- One of a pair that carries an electronics shelf in a cart's welded frame; three shelves, so 1,200 pieces a year.
- Datum: centre of the front post lengthwise, and the shelf's underside in height.
- Posts: 25 mm square steel, centres at 0 and 347 mm, inner faces 210 mm apart.
- Shelf: 200 mm wide, slid in from behind. Shelf and load weigh up to 5 kg. Two M4 nuts in its right-hand lip, 11 mm up, at 29.5 and 309.5 mm; they are reached from outside the frame.
- Front skin: held at the top and bottom shelves by M4 screws from outside, 11 mm up, 42.5 mm ahead of the datum.
- A sheet on the front face of the posts has a 22 mm square opening for each rail.
- The skin's inner face is 73.5 mm ahead of the datum.
- Welding may shift the frame by about half a millimetre.

A shelf needs a ledge to slide on and an upright face to be screwed to. Steel angle is both, and it welds straight to the posts, so each rail is a sawn length of 20 × 20 × 4 mm, 412 mm long. It passes the 22 mm opening with 1 mm to spare and runs on forward to hold the front skin.

Strength doesn't decide the section. Half of 50 N at mid-span gives 25 × 347 / 4 = 2,200 N mm, about 6 MPa. The 4 mm leg is there for the M4 thread at the front end, which needs no nut behind it.

The two shelf holes are 5.5 mm for M4 screws, so they absorb the weld's error.

All holes are drilled in both legs, 15 mm from the corner. Turned over, the same piece serves the left or the right side, and one drilling jig makes all six.

The model, in build123d:

```python
"""Rail, lying along z with its front end at z = -252. The front post's centre is at z = -199.5; the outer corner, x = y = 0, lies 4 mm below the shelf's underside."""

from typing import NamedTuple
from build123d import *

PITCH = {3: 0.5, 4: 0.7, 5: 0.8, 6: 1, 8: 1.25, 12: 1.75}
FRAME_HOLE = 5.5  # for M4 screws whose pattern is set by the welded frame
RAIL = 20
RAIL_T = 4
RAIL_FRONT, RAIL_BACK, BLOCK_Y = -252, 160, -242
SHELF_SCREW_Y, RAIL_SCREW_UP = (-170, 110), 11
DOWN = (Align.CENTER, Align.CENTER, Align.MAX)


class Holes(NamedTuple):
    """Holes of one kind. Each place is a mouth, with z pointing out of the material."""
    places: list
    d: float
    depth: float
    kind: str = "drill"  # or tap, ream
    through: bool = True
    sink: float = 0  # countersink

    core = property(lambda h: round(h.d - PITCH[h.d], 1))
    drilled = property(lambda h: h.depth + 3 * PITCH[h.d])


def drill(*sets):
    for h in sets:
        if h.sink:
            with Locations(*[p * Pos(0, 0, 0.2) for p in h.places]):
                Cone(h.d / 2 - 0.2, h.sink / 2 + 0.2, (h.sink - h.d) / 2 + 0.4, align=DOWN, mode=Mode.SUBTRACT)
        with Locations(*h.places):
            Cylinder(h.d / 2, h.depth, align=DOWN, mode=Mode.SUBTRACT)
            if h.kind == "tap" and not h.through:
                Cylinder(h.core / 2, h.drilled, align=DOWN, mode=Mode.SUBTRACT)


def rail_holes():
    """Both legs have the same holes, so one rail serves left and right."""
    up = RAIL_T + RAIL_SCREW_UP
    legs = Pos(up, 0, 0) * Rot(90, 0, 0), Pos(0, up, 0) * Rot(0, -90, 0)
    return [Holes([Pos(0, 0, BLOCK_Y) * leg for leg in legs], 4, RAIL_T, "tap"), Holes([Pos(0, 0, y) * leg for y in SHELF_SCREW_Y for leg in legs], FRAME_HOLE, RAIL_T)]


with BuildPart() as rail:
    with BuildSketch(Plane.XY.offset(RAIL_FRONT)):
        Polygon((0, 0), (RAIL, 0), (RAIL, RAIL_T), (RAIL_T, RAIL_T), (RAIL_T, RAIL), (0, RAIL), align=None)
    extrude(amount=RAIL_BACK - RAIL_FRONT)
    drill(*rail_holes())

result = rail.part
```
